This is the arm that carries a drive wheel of a 40 kg floor robot and lets it rise and drop. All positions are from the wheel's axle.

- Axle: 16 mm with two flats 14 mm apart, gripped over 28 mm. A separate cap presses it up from below, with two M8 screws 34 mm apart.
- Pivot: a 16 mm shaft, 125 mm behind and 44 mm lower. It must turn with the arm, and has a vertical 6 mm cross hole.
- Spring: 22 mm outside, vertical, 74 mm behind, its foot 22 mm lower. It pushes down with 225 N.
- Upper stop: a rubber buffer right above, its face 35 mm up. The wheel should rise 4 mm.
- Lower stop: an 8 mm vertical pin 46 mm ahead, with a 24 mm pad whose top is 35 mm lower. It should catch the wheel after 26 mm.

The tyre's middle runs 39 mm outboard of the arm's. It can bear 200 N, and the motor peaks at 10 N m. One design should serve both sides, 400 pieces a year.

One piece has to join five interfaces at different heights, so I mill it from 28 mm 6061 plate, the axle's grip length. It is symmetrical and fits either side.

The axle's upper flat lies in a groove 16.1 mm wide and 6.5 mm deep. The underside stops 0.5 mm above the axle's centre, so the cap clamps the axle before it meets the arm. The M8 threads run right through.

Behind the axle the arm steps down to the pivot through a neck about 13 mm thick. There 200 N × 50 mm plus 125 N of drive × 60 mm make 17.5 N m, or roughly 22 MPa in bending. The two forces together are 236 N, and the tyre's offset of 39 mm lets them bend the neck sideways too: 9.2 N m across its 28 mm width add 5.4 MPa. That makes roughly 28 MPa at the worst corner, about a tenth of the yield strength of 6061-T6.

The spring stands in a pocket 23 mm wide and 8 mm deep. A 6 mm pin through the boss locks arm and shaft together.

The top lies 31 mm above the axle, which leaves 4 mm to the buffer. The nose is forked, 10 mm wide, so it straddles the stop pin and lands on the pad.

The part in build123d (millimetres):

```python
"""Swing arm. About the axle, whose upper flat lies in its groove; the forked nose lands on the droop pin's pad."""

from build123d import *

WHEEL_D = 160
AXLE_Z = WHEEL_D / 2
AXLE_FLATS = 14
AXLE_SLOT = 16.1
SWING_Y, SWING_Z = 125, 36  # the arms' pivot lies low, so that drive and brake hardly change the wheels' load
SWING_D = 16
SWING_PIN = (6, 40)
ARM_W = 28
ARM_BOSS = 14
ARM_NOSE = -52
ARM_TOP = 31
ARM_SHELF = -14
CLAMP_GAP = 1
CLAMP_PITCH = 34
CLAMP_L = 52
SPRING_Y = 74
SPRING_Z = 58
SPRING_POCKET = 23
FORK_W, FORK_END, NOSE_R = 10, -34, 2
UP = (0, 0, 1)
LEFT = (1, 0, 0)
BACK = (0, 1, 0)
STANDING = (Align.CENTER, Align.CENTER, Align.MIN)
CUT = Mode.SUBTRACT


def at(x, y, z, way=UP, turn=0):
    """A place whose z points that way."""
    return Location(Plane((x, y, z), x_dir=BACK if way[0] else LEFT, z_dir=way)) * Rot(0, 0, turn)


def rod(d, z0, z1, mode=Mode.ADD):
    with Locations((0, 0, min(z0, z1))):
        Cylinder(d / 2, abs(z1 - z0), align=STANDING, mode=mode)


def block(w, length, z0, z1, mode=Mode.ADD):
    with Locations((0, 0, min(z0, z1))):
        Box(w, length, abs(z1 - z0), align=STANDING, mode=mode)


SWING_DROP = AXLE_Z - SWING_Z


def swing_arm_outline():
    knee, under, heel, tail = CLAMP_L / 2 + 8, CLAMP_GAP / 2, -SWING_DROP - ARM_BOSS, SWING_Y + ARM_BOSS
    corners = {  # with their radii
        (ARM_NOSE, ARM_TOP): NOSE_R, (ARM_NOSE, under): NOSE_R, (knee, under): 9, (knee + 20, ARM_SHELF - 22): 15, (SWING_Y - 20, heel): 15,
        (tail, heel): ARM_BOSS, (tail, ARM_SHELF): 8, (knee + 23, ARM_SHELF): 9, (knee, ARM_TOP): 6,
    }
    with BuildSketch(Plane.YZ) as outline:
        with BuildLine():
            FilletPolyline(*corners, radius=list(corners.values()), close=True)
        make_face()
    return outline.sketch


def fork_outline():
    with BuildSketch() as outline:
        with Locations((0, ARM_NOSE)):
            SlotCenterToCenter(2 * (FORK_END - ARM_NOSE), FORK_W, rotation=90)
    return outline.sketch


with BuildPart() as arm:
    extrude(swing_arm_outline(), ARM_W / 2, both=True)
    block(2 * ARM_W, AXLE_SLOT, 0, AXLE_FLATS / 2, CUT)
    with Locations(at(0, SWING_Y, -SWING_DROP, LEFT)):
        rod(SWING_D, -ARM_W, ARM_W, CUT)
    with Locations((0, SWING_Y)):
        rod(SWING_PIN[0], ARM_SHELF, -SWING_DROP - ARM_BOSS, CUT)
    with Locations((0, SPRING_Y)):
        rod(SPRING_POCKET, SPRING_Z - AXLE_Z, ARM_TOP, CUT)
    with GridLocations(0, CLAMP_PITCH, 1, 2):
        rod(8, 0, ARM_TOP, CUT)
    extrude(fork_outline(), ARM_TOP, mode=CUT)

result = arm.part
```
